Eight of these posts hold apart the two main plates of a small quadcopter.

- The plates' facing sides are 32 mm apart.
- An M3 screw, 6 mm long, comes through each 2 mm plate into the post's end, on its axis.
- The battery sits on the upper plate. In the hardest climb it presses down with 52 N, shared by the posts; count on one post taking it all.
- Cables and an antenna are tied to some of the posts, so no sharp edges along the sides.
- Crews take the top plate off often, so the threads must last.
- Either end may go up.
- Every gram counts. 16,000 are needed a year.

Repeated screwing calls for metal threads, and low mass for aluminium. 6061-T6 bar is turned, drilled and tapped from each end, then anodised. Both halves are alike, so the post can't be fitted the wrong way up.

The screws reach 4 mm in, and the threads run 5.5 mm deep, so a screw never bottoms. The 2.5 mm core hole goes right through, which saves mass.

The ends are 6 mm across for 4.5 mm, to give the plates a seat. Between them a 1 mm taper leads to a 5 mm waist. This brings the post to about 1.44 g, against 1.95 g for a plain one, and saves 4 g over the aircraft. The taper also leaves no sharp step for a cable.

The thinnest section is at the end of the thread, with a 1 mm wall and 12.6 mm² of metal. The full 52 N on one post gives 4 MPa there.

The part in OpenSCAD (millimetres):

```openscad
// Standoff.

$fn = 96;

M3 = 3;
STANDOFF_L = 32;
STANDOFF_D = 6;
STANDOFF_WAIST = 5;
STANDOFF_END = 4.5;
STANDOFF_TAPER = 1;
STANDOFF_THREAD = 5.5;
M3_CORE = 2.5;  // drilled right through
LEAD_IN = 0.3;

end = STANDOFF_D / 2;
waist = STANDOFF_WAIST / 2;

// Half of a round piece, as [radius, z].
hole = [
    [M3_CORE / 2, STANDOFF_THREAD],
    [M3 / 2, STANDOFF_THREAD],
    [M3 / 2, 0]
];
outside = [
    [end - LEAD_IN, 0],
    [end, LEAD_IN],
    [end, STANDOFF_END],
    [waist, STANDOFF_END + STANDOFF_TAPER]
];
low = concat(hole, outside);
high = [for (i = [len(low) - 1 : -1 : 0]) [low[i][0], STANDOFF_L - low[i][1]]];

module standoff() {
    rotate_extrude()
        polygon(concat(low, high));
}

standoff();
```
